Design the middle shaft of a two-stage spur gearbox in a forklift's drive axle. We build 120 a year, and it runs in oil.

Positions are along the shaft from the gearbox's middle plane.

- Case: inner faces at -75 and +75. An NJ 207 roller bearing (35 x 72 x 17) sits outside each face. The shaft needs about 0.2 mm of end float.
- Input wheel: 92 teeth of module 2, from -62 to -22. Its bore is 42.00 mm, with a keyway 12 mm wide.
- Output wheel: 80 teeth of module 3, 20° pressure angle, from -8 to +52, on an axis 148.5 mm away. This shaft drives it directly.

The motor puts 404 N m on the shaft for long periods and 1,330 N m at its peak, in both directions.

The axis distance leaves 99 - 80 = 19 teeth for the pinion. At 57 mm pitch diameter it is too small to be a separate wheel on a strong shaft, so I hob it into the shaft. The material is 16MnCr5, turned, hobbed, case-hardened and ground.

The pinion is 68 mm long, from -12 to +56, and overlaps its 60 mm mate by 4 mm at each end. A 48 mm collar beside it locates the input wheel.

That wheel is pressed on a 42.06 mm seat. With the keyway deducted, the 0.06 mm of interference carries about 1.6 kN m at a friction of 0.12, more than the peak. The key is a second safeguard; alone, it would be overloaded at the peak. Its slot is 12 x 36 mm and 5 mm deep.

The 35.02 mm bearing seats start at shoulders 149.8 mm apart, which gives the end float between the case faces.

The part in build123d (millimetres):

```python
"""Countershaft."""

from math import acos, cos, hypot, pi, radians, sin, tan
from build123d import *

ADD, CUT = Mode.ADD, Mode.SUBTRACT
FORE = (1, 0, 0)
LEFT = (0, 1, 0)
UP = (0, 0, 1)
SIDES = (-1, 1)  # the two flanks of a tooth
MODULE_2 = 3
PINION_2 = 19
BACKLASH = 0.15
CASE_IN = 75
SHOULDER = CASE_IN - 0.1
COUNTERSHAFT = [(0, -92), (17.509, -92, 1), (17.509, -SHOULDER), (21.03, -SHOULDER, 1), (21.03, -22), (24, -22), (24, -12), (31.5, -12), (31.5, 56), (21, 56), (21, SHOULDER), (17.509, SHOULDER), (17.509, 92, 1), (0, 92)]


def outline(points, plane=Plane.XY):
    """A sketch through (u, v) or (u, v, corner radius)."""
    corners, count = [], len(points)
    for k, p in enumerate(points):
        here = Vector(p[0], p[1])
        if len(p) < 3 or not p[2]:
            corners.append((here, None, here))
            continue
        back, ahead = ((Vector(*points[j % count][:2]) - here).normalized() for j in (k - 1, k + 1))
        half = radians(back.get_angle(ahead)) / 2
        reach = p[2] / tan(half)
        corners.append((here + back * reach, here + (back + ahead).normalized() * (p[2] / sin(half) - p[2]), here + ahead * reach))
    edges = []
    for k, (start, middle, end) in enumerate(corners):
        if middle is not None:
            edges.append(Edge.make_three_point_arc(start, middle, end))
        if (corners[(k + 1) % count][0] - end).length > 1e-6:
            edges.append(Edge.make_line(end, corners[(k + 1) % count][0]))
    return plane * Face(Wire(edges))


def rectangle(u0, u1, v0, v1, r=0):
    return [(u0, v0, r), (u1, v0, r), (u1, v1, r), (u0, v1, r)]


def slab(axis, start, end, points, mode=ADD):
    """Extrudes an outline along an axis: points are (y, z) for x, (x, z) for y and (x, y) for z."""
    plane = {"x": Plane.YZ.offset(start), "y": Plane.XZ.offset(-start), "z": Plane.XY.offset(start)}[axis]
    extrude(outline(points, plane), amount=end - start, dir={"x": FORE, "y": LEFT, "z": UP}[axis], mode=mode)


def chamfered(profile):
    """A turned profile with its chamfers worked out."""
    points = []
    for k, p in enumerate(profile):
        for other in (profile[k - 1], profile[(k + 1) % len(profile)]) if len(p) > 2 else ():
            share = p[2] / hypot(other[0] - p[0], other[1] - p[1])
            points.append((p[0] + (other[0] - p[0]) * share, p[1] + (other[1] - p[1]) * share))
        if len(p) == 2:
            points.append(p)
    return points


def turned(profile, mode=ADD, axis="z"):
    plane, about = {"z": (Plane.XZ, Axis.Z), "y": (Plane.XY, Axis.Y)}[axis]
    revolve(outline(chamfered(profile), plane), about, mode=mode)


def tooth_outline(module, count, thinner):
    """Involute teeth of 20 degrees, the first on +x."""
    pitch, pressure = module * count / 2, radians(20)
    base, tip, root = pitch * cos(pressure), pitch + module, pitch - 1.25 * module

    def half(r):
        a = acos(min(base / r, 1))
        return (pi * module / 2 - thinner) / (2 * pitch) + tan(pressure) - pressure - tan(a) + a

    low = max(base, root)
    flank = [low, (low + tip) / 2, tip] if count > 30 else [low, low + (tip - low) * 0.15, low + (tip - low) * 0.4, low + (tip - low) * 0.7, tip]
    edges = []
    for k in range(count):
        middle = 2 * pi * k / count
        spot = lambda r, a: Vector(r * cos(middle + a), r * sin(middle + a))
        for side in SIDES:
            edges += [Edge.make_three_point_arc(*(spot(r, side * half(r)) for r in flank[j : j + 3])) for j in range(0, len(flank) - 1, 2)]
            if low > root:
                edges.append(Edge.make_line(spot(root, side * half(low)), spot(low, side * half(low))))
        edges.append(Edge.make_line(spot(tip, -half(tip)), spot(tip, half(tip))))
        edges.append(Edge.make_line(spot(root, half(low)), spot(root, 2 * pi / count - half(low))))
    return Face(Wire(edges))


def cut_teeth(module, count, z0, z1, thinner=BACKLASH):
    gaps = Face(Wire.make_circle(module * (count / 2 + 2)), [tooth_outline(module, count, thinner).outer_wire()])
    extrude(Pos(0, 0, z0) * gaps, amount=z1 - z0, dir=UP, mode=CUT)


def key_slot(width, floor, z0, z1, mode=CUT, height=20):
    """The seat of a DIN 6885 A key on the +x side of a shaft."""
    slab("x", floor, floor + height, rectangle(-width / 2, width / 2, z0, z1, width / 2), mode)


COUNTER_KEY = (12, 16, -60, -24)  # width, floor, from, to

with BuildPart() as p:
    turned(COUNTERSHAFT)
    cut_teeth(MODULE_2, PINION_2, -12, 56)
    key_slot(*COUNTER_KEY)

result = p.part
```
